A crank in the palm tilts an animatronic hand by pushing and pulling on a fixed ball at the wrist. Design the rod between the two end fittings.

Take the crank pin's centre as datum. The ball's centre lies 55.4 mm below it and 6.25 mm to the side, along the pin. The upper fitting is a clevis that must stay square to its pin. Its M3 thread starts 19 mm below the pin and is 6 mm deep. The lower fitting is a ball socket that may point any way within the ball's 30° of swing. Its M3 thread opens 10.5 mm from the ball's centre and is also 6 mm deep.

The load is 105 N in both directions, and about 160 N if the servo stalls. It runs in the open, indoors.

A straight rod would lean by 6.4° and cant the clevis on its pin. The rod therefore leaves the clevis straight, bends by 11.3° at 24 mm below the pin, and then runs directly at the ball.

The bend takes the rod off the line of force, so it is stressed mostly in bending. Where the upper thread ends, it stands 2.2 mm off that line: 105 N × 2.2 mm = 231 N mm. On the M3 root this gives about 175 MPa, and the direct pull brings it to about 200 MPa. At stall it is about 300 MPa. Hard-drawn 301 spring wire of 3 mm takes that, and M3 can be rolled on its ends once they are turned down to about 2.65 mm.

The bend's radius is 15 mm. It begins about 2.5 mm below the upper thread's end, so no thread is bent.

The model, in CadQuery:

```python
"""Link rod."""

from math import atan2, cos, degrees, hypot, radians, sin, tan
import cadquery as cq

TILT = 22
TILT_SERVO_AT = (0.5, 4, 38)  # under its ears
CRANK_R, CRANK_T, CRANK_DOWN = 21, 2.5, 24
BALL_AT = (-9.5, -27.5, -16.7)
EYE_TO_ROD = 4.5
CLEVIS_L, ROD_D, ROD_STRAIGHT, ROD_BEND_R, ROD_IN = 19, 3, 24, 15, 6
LOW_SERVO_SEAT = 15

HAND = cq.Location((0, 0, 0), (1, 0, 0), -TILT)  # in the wrist
TILT_SERVO = cq.Location(cq.Plane(origin=TILT_SERVO_AT, xDir=(0, 0, -1), normal=(-1, 0, 0)))  # in the hand
CRANK = TILT_SERVO * cq.Location((0, 0, LOW_SERVO_SEAT), (0, 0, 1), 90 - CRANK_DOWN)
CRANK_PIN = cq.Vector(*(HAND * CRANK * cq.Location((CRANK_R, 0, CRANK_T / 2))).toTuple()[0])
LINK = cq.Vector(*BALL_AT) - CRANK_PIN
LINK_OFFSET = LINK.x
LINK_DROP = hypot(LINK.y, LINK.z)
ROD_BEND = degrees(atan2(LINK_OFFSET, LINK_DROP - ROD_STRAIGHT))
ROD_LOWER = hypot(LINK_OFFSET, LINK_DROP - ROD_STRAIGHT) - EYE_TO_ROD  # from the bend to the floor of the socket's thread


def make_link_rod():
    """In the clevis's frame. Hard-drawn push rod wire, because its kink bends it under load; M3 is rolled on both ends."""
    top = ROD_IN - CLEVIS_L
    bend = radians(ROD_BEND)
    setback = ROD_BEND_R * tan(bend / 2)  # from the knee to each end of its arc
    path = (
        cq.Workplane("XZ")
        .moveTo(0, top)
        .lineTo(0, -ROD_STRAIGHT + setback)
        .tangentArcPoint((setback * sin(bend), -ROD_STRAIGHT - setback * cos(bend)), relative=False)
        .lineTo(ROD_LOWER * sin(bend), -ROD_STRAIGHT - ROD_LOWER * cos(bend))
    )
    return cq.Workplane("XY", origin=(0, 0, top)).circle(ROD_D / 2).sweep(path)


result = make_link_rod()
```
